Design the robot's forearm, from its turning hub to the tilting wrist. Zero is the hub's face on the long axis.

Hub: 88 mm pilot, 5 high; eight M6 threads on a 116 circle. A fixed case surrounds it, with a 149 mm opening up to z 12.

Wrist: tilts 143° each way about a cross axis at z 477. Its body is 72 wide along that axis; the tail sweeps a radius of 76 and the front corners 81. Beyond them a round nose, 82 across, reaches 109 from the axis, and a 50 mm tool face 115. Up to 82 from the axis the nose is flattened to the body's width of 72, and from there to 92 it is 79 across. A rubber buffer, 10 high on an M6 stud, stops it.

On one side a reducer (61 spigot, 75 flange, twelve M3 on a 68 circle) seats 51 from the long axis. On the other a trunnion (52 pilot, four M3 on a 60 circle) seats at 48.

The tilt motor, 60 square and 92 long, lies parallel to the cross axis at z 317, ±2. Its plate takes M5 screws 84 apart lengthwise and 24 across, at the reducer's seat level. A 7 mm harness runs inside.

A cover closes each outer side of the fork, on six M3 screws: two at z 274, 58 apart, and two each at z 358 and z 454, 75 apart.

Bending: 420 N m. Every gram loads the shoulder. 2,000 a year.

Bending, a cable inside and low mass call for a tube, and the wrist calls for a fork, so I cast both in one piece of A356 round sand cores. The tube is 96 mm across with 6 mm walls: 420,000 N mm over 36,000 mm³ is 12 MPa.

At the hub a 146 mm collar, 12 thick, turns inside the case's opening with 1.5 mm to spare. Its screws go in from the forearm's side.

The tube swells towards the fork to make room for the motor, which lies in a well cut right through. The well is 64 mm wide in a fork 86 wide, so 11 mm of wall stays on either side.

The prongs are 76 mm apart, 2 mm clear of the wrist on each side, and 21 thick. One is recessed by 8 mm for the belt, the other by 11 for the cables, and the seats for reducer and trunnion can be bored in line. The crotch lies 95 mm from the cross axis: 81 for the wrist's front corners, which sweep wider than the tail, 10 for the buffer and 4 spare. Its flanks slope back, and the prongs' inner edges are bevelled by 4 mm, to clear the tilted nose.

CAD program (CadQuery, mm):

```python
"""Forearm. z is the long axis. The hub's face lies at z = 188, so heights in the brief are 188 less than here.
J5 is the wrist's cross axis, parallel to y at z = 665."""

import math
import cadquery as cq

FOREARM_LENGTH = 665  # from z = 0 along the long axis, to the wrist centre
WRIST_LENGTH = 115  # wrist centre to the tool face
CASE_FACE = 200
TUBE_R, TUBE_WALL, COLLAR_R, COLLAR_Z = 48, 6, 73, 188
FORK_HALF, FORK_GAP, FORK_FACE, CROTCH_Z, TORCH_LUG_HEIGHT = 43, 38, 59, 570, 14
CROTCH_FLAT, CROTCH_SIDE_Z, PRONG_BEVEL = 17, 529, 4  # crotch and prongs clear the tool flange until J5 stands at 145


def outline(on, circles):
    """The closed belt that runs anticlockwise round circles (u, v, r) on a plane."""
    ways = [
        math.atan2(t - v, s - u) - math.acos((r - q) / math.hypot(s - u, t - v))
        for (u, v, r), (s, t, q) in zip(circles, circles[1:] + circles[:1])
    ]

    def spot(k, way):
        u, v, r = circles[k]
        return u + r * math.cos(way), v + r * math.sin(way)

    path = cq.Workplane(on).moveTo(*spot(0, ways[-1]))
    for k in range(len(circles)):
        if k:
            path = path.lineTo(*spot(k, ways[k - 1]))
        turn = (ways[k] - ways[k - 1]) % math.tau
        path = path.threePointArc(spot(k, ways[k - 1] + turn / 2), spot(k, ways[k]))
    return path.close()


def corners(*points):
    """The circles that round the corners (u, v, r) of a convex polygon, anticlockwise."""
    circles = []
    for before, (u, v, r), after in zip(points[-1:] + points[:-1], points, points[1:] + points[:1]):
        here = cq.Vector(u, v)
        a, b = ((cq.Vector(p[0], p[1]) - here).normalized() for p in (before, after))
        centre = here + (a + b) * (r / a.cross(b).Length)
        circles.append((centre.x, centre.y, r))
    return circles


def oblong(u0, u1, v0, v1, r):
    return corners((u0, v0, r), (u1, v0, r), (u1, v1, r), (u0, v1, r))


def ring(circle, count, start=0):
    return [polar(circle / 2, start + 360 * k / count) for k in range(count)]


def grid(width, height):
    return [(u * width / 2, v * height / 2) for u in (-1, 1) for v in (-1, 1)]


def about(centre, at):
    return [(centre[0] + u, centre[1] + v) for u, v in at]


def polar(r, angle):
    return r * math.cos(math.radians(angle)), r * math.sin(math.radians(angle))


def facing(way, x=0, y=0, z=0):
    """A plane through (x, y, z) that looks along "+X", "-Y" and so on."""
    normal = tuple((way[1] == name) * (1 if way[0] == "+" else -1) for name in "XYZ")
    return cq.Plane((x, y, z), {"X": (0, 1, 0), "Y": (0, 0, 1), "Z": (1, 0, 0)}[way[1]], normal)


CROTCH = corners(
    (400, -FORK_HALF - 0.2, 5),
    (CROTCH_SIDE_Z, -FORK_HALF - 0.2, 60),
    (CROTCH_Z, -CROTCH_FLAT, 8),
    (CROTCH_Z, CROTCH_FLAT, 8),
    (CROTCH_SIDE_Z, FORK_HALF + 0.2, 60),
    (400, FORK_HALF + 0.2, 5),
)
PITCH = {3: 0.5, 5: 0.8, 6: 1}
CLEARANCE = {6: 6.6}
LEAD_IN = 0.5
NOTCH = 4  # width of the zero notches; in this part they go right through
CENTRE = [(0, 0)]


def drilled(on, at, d, depth):
    """Like holes that enter at a plane."""
    return cq.Workplane(on).pushPoints(at).circle(d / 2).extrude(-depth)


def tapped(on, at, m, length, grip=0):
    """Blind threads for screws whose heads bear at grip above the plane, with the drilled holes under them."""
    depth = math.ceil(length - grip + 1.5 * PITCH[m])
    return drilled(on, at, m, depth).union(drilled(on, at, m - PITCH[m], depth + 3 * PITCH[m]))


def seat(on, d, depth):
    """A fit with a lead-in."""
    lead_in = cq.Solid.makeCone(d / 2 + LEAD_IN, d / 2, LEAD_IN, on.origin, on.zDir * -1)
    return drilled(on, CENTRE, d, depth).union(cq.Workplane(obj=lead_in))


def pocket(on, circles, depth):
    return outline(on, circles).extrude(-depth)


def zero_notch(on, angle, inner, outer, depth):
    """Each joint has one in either link. At the joint's zero a 4 mm gauge blade enters both."""
    return pocket(on, [(*polar(r, angle), NOTCH / 2) for r in (outer, inner)], depth)


BELT_PITCH = 3


def belt_centres(length, driver, driven):
    """Centre distance of an HTD 3M belt, from its length and the teeth of the pulleys on motor and reducer."""
    run = (length - BELT_PITCH * (driver + driven) / 2) / 2
    return run - ((driver - driven) * BELT_PITCH / math.tau) ** 2 / (2 * run)


MOTOR_SQUARE = 60
MOTOR_SHEET = 6
TAKE_UP = 2
J5_BEARING_D = 52
CLIP_REACH = {5: 11, 7: 12}  # from the cable's axis to the screw
WRIST_CLIP = 7
FLANGE_CLIP = 5

FOREARM_PILOT = 88
FORK_TOP, FORK_BOTTOM = facing("+Y", y=FORK_FACE), facing("-Y", y=-FORK_FACE)
CABLE_DEPTH, BELT_DEPTH = 11, 8  # of the rooms in the prongs
J5_MOTOR_Z = FOREARM_LENGTH - belt_centres(447, 48, 36)
BELT_ROOM = [(460, -12, 9), (480, -24, 9), (FOREARM_LENGTH, 0, 33), (480, 24, 9), (460, 12, 9)]
CABLE_ROOM = [(530, 0, 24), (FOREARM_LENGTH, 0, 34.5)]
LID_TAIL = [(462, -29), (462, 29)]
LID_SIDES = about((594, 0), grid(96, 75))
TORCH_LUG = facing("+Y", -49, FORK_FACE, 568)  # a lug for the user's cable clamp
FOREARM_CLIP, LEDGE = facing("+Y", 0, 34, 440).rotated((0, 0, 90)), TUBE_WALL  # no thicker than the wall that feeds it
PRONG_CLIP = facing("+Y", 0, FORK_FACE - CABLE_DEPTH, 580).rotated((0, 0, 90))
J5_SEAT = facing("-Y", y=BELT_DEPTH - FORK_FACE, z=FOREARM_LENGTH)
J5_FLANGE_D = 75
J5_SPIGOT_D = 61
TRUNNION = facing("+Y", y=FORK_FACE - CABLE_DEPTH, z=FOREARM_LENGTH)
PRONG = FORK_FACE - FORK_GAP


def flare(wall, start, end):
    """The forearm's tube, which swells toward the fork."""
    return (
        cq.Workplane("XZ")
        .moveTo(0, start)
        .lineTo(TUBE_R - wall, start)
        .lineTo(TUBE_R - wall, 335)
        .tangentArcPoint((76 - wall, 455 + wall / 3), relative=False)
        .lineTo(76 - wall, end)
        .lineTo(0, end)
        .close()
        .revolve(360, (0, 0, 0), (0, 1, 0))
    )


def fork_plan(wall=0):
    """The forearm seen along J5."""
    half = FORK_HALF - wall
    return (
        cq.Workplane("ZX")
        .moveTo(FOREARM_LENGTH, half)
        .lineTo(470, half)
        .lineTo(150, half + 17)
        .lineTo(150, -half - 17)
        .lineTo(470, -half)
        .lineTo(FOREARM_LENGTH, -half)
        .threePointArc((FOREARM_LENGTH + half, 0), (FOREARM_LENGTH, half))
        .close()
    )


def forearm_skin():
    gap = (
        cq.Workplane("ZX")
        .center(CROTCH_Z + 40, 0)
        .rect(220, 120)
        .extrude(FORK_GAP, both=True)
        .cut(outline("ZX", CROTCH).extrude(FORK_GAP, both=True))
    )
    bevels = (
        cq.Workplane("XY", origin=(0, 0, CROTCH_Z - 10))
        .pushPoints(grid(2 * FORK_HALF, 2 * FORK_GAP))
        .polygon(4, 2 * PRONG_BEVEL)
        .extrude(WRIST_LENGTH + FORK_HALF)
    )
    collar = (
        cq.Workplane("XZ")
        .polyline([
            (0, COLLAR_Z), (COLLAR_R, COLLAR_Z), (COLLAR_R, CASE_FACE), (TUBE_R + 3, CASE_FACE),
            (TUBE_R + 3, CASE_FACE + 2), (TUBE_R - 1, CASE_FACE + 8), (0, CASE_FACE + 8),
        ])
        .close()
        .revolve(360, (0, 0, 0), (0, 1, 0))
    )
    return (
        flare(0, COLLAR_Z, FOREARM_LENGTH + 50)
        .intersect(fork_plan().extrude(FORK_FACE, both=True))
        .cut(gap)
        .cut(bevels)
        .union(collar)
        .union(cq.Workplane(TORCH_LUG).circle(8).extrude(-TORCH_LUG_HEIGHT))
    )


def motor_well():
    """It goes through the fork; the J5 motor and the harness are reached from the cable side."""
    half = MOTOR_SQUARE / 2 + 2
    well = outline("ZX", oblong(J5_MOTOR_Z - half - TAKE_UP, J5_MOTOR_Z + half + TAKE_UP, -half, half, 11))
    passage = outline(facing("+Y", y=-20), [(448, 0, 21), (J5_MOTOR_Z - 22, 0, 26)])
    return well.extrude(FORK_FACE + 10, both=True).union(passage.extrude(FORK_FACE + 30))


def clip_ledge():
    return outline(FOREARM_CLIP, oblong(-7, FORK_HALF + 5, -8, 8, 4)).extrude(-LEDGE)


def forearm_room():
    belt_floor = outline("YZ", corners((-60, 390, 2), (-35, 440, 20), (-35, 480, 2), (-60, 480, 2)))  # floor of the belt room
    return (
        flare(TUBE_WALL, COLLAR_Z - 20, 462)
        .intersect(fork_plan(TUBE_WALL).extrude(FORK_FACE - 12, both=True))
        .cut(belt_floor.extrude(60, both=True))
        .union(motor_well())
        .cut(clip_ledge())
    )


forearm = forearm_skin().cut(forearm_room())

# rooms in the prongs and zero notches
forearm = (
    forearm
    .cut(pocket(FORK_TOP, CABLE_ROOM, CABLE_DEPTH))
    .cut(pocket(FORK_BOTTOM, BELT_ROOM, BELT_DEPTH))
    .cut(zero_notch(facing("+Y", y=FORK_FACE, z=FOREARM_LENGTH), 0, FORK_HALF - 2, FORK_HALF + 4, PRONG + 0.5))
    .cut(zero_notch(facing("-Z", z=COLLAR_Z), -70, COLLAR_R - 5, COLLAR_R + 4, CASE_FACE - COLLAR_Z + 0.5))
)

# hub seat and collar screws
forearm = (
    forearm
    .cut(seat(facing("-Z", z=COLLAR_Z), FOREARM_PILOT, 6))
    .cut(drilled(facing("+Z", z=CASE_FACE), ring(116, 8), CLEARANCE[6], CASE_FACE - COLLAR_Z))
)

# motor plate screws, torch lug, clips, earth screw, buffer and cover screws
forearm = (
    forearm
    .cut(tapped(facing("-Y", 0, BELT_DEPTH - FORK_FACE, J5_MOTOR_Z), grid(84, 24), 5, 16, MOTOR_SHEET + 1))
    .cut(tapped(TORCH_LUG, CENTRE, 5, 8))
    .cut(drilled(FOREARM_CLIP, [(CLIP_REACH[WRIST_CLIP], 0)], 5, LEDGE))
    .cut(drilled(PRONG_CLIP, [(CLIP_REACH[FLANGE_CLIP], 0)], 5, PRONG - CABLE_DEPTH))
    .cut(tapped(facing("+Y", y=FORK_FACE - CABLE_DEPTH), [(552, -14)], 5, 8, 1))
    .cut(tapped(facing("+Z", z=CROTCH_Z), CENTRE, 6, 12))
    .cut(tapped(FORK_TOP, LID_TAIL + LID_SIDES, 3, 12, 5))
    .cut(tapped(FORK_BOTTOM, LID_TAIL + LID_SIDES, 3, 12, 5))
)

# J5 reducer and trunnion
forearm = (
    forearm
    .cut(drilled(facing("-Y", y=-FORK_FACE, z=FOREARM_LENGTH), CENTRE, J5_FLANGE_D + 1, BELT_DEPTH))
    .cut(seat(J5_SEAT, J5_SPIGOT_D, PRONG - BELT_DEPTH))
    .cut(seat(TRUNNION, J5_BEARING_D, PRONG - CABLE_DEPTH))
    .cut(tapped(J5_SEAT, ring(68, 12, 15), 3, 12, 4))
    .cut(drilled(TRUNNION, ring(60, 4, 45), 3, PRONG - CABLE_DEPTH))
)

result = forearm
```
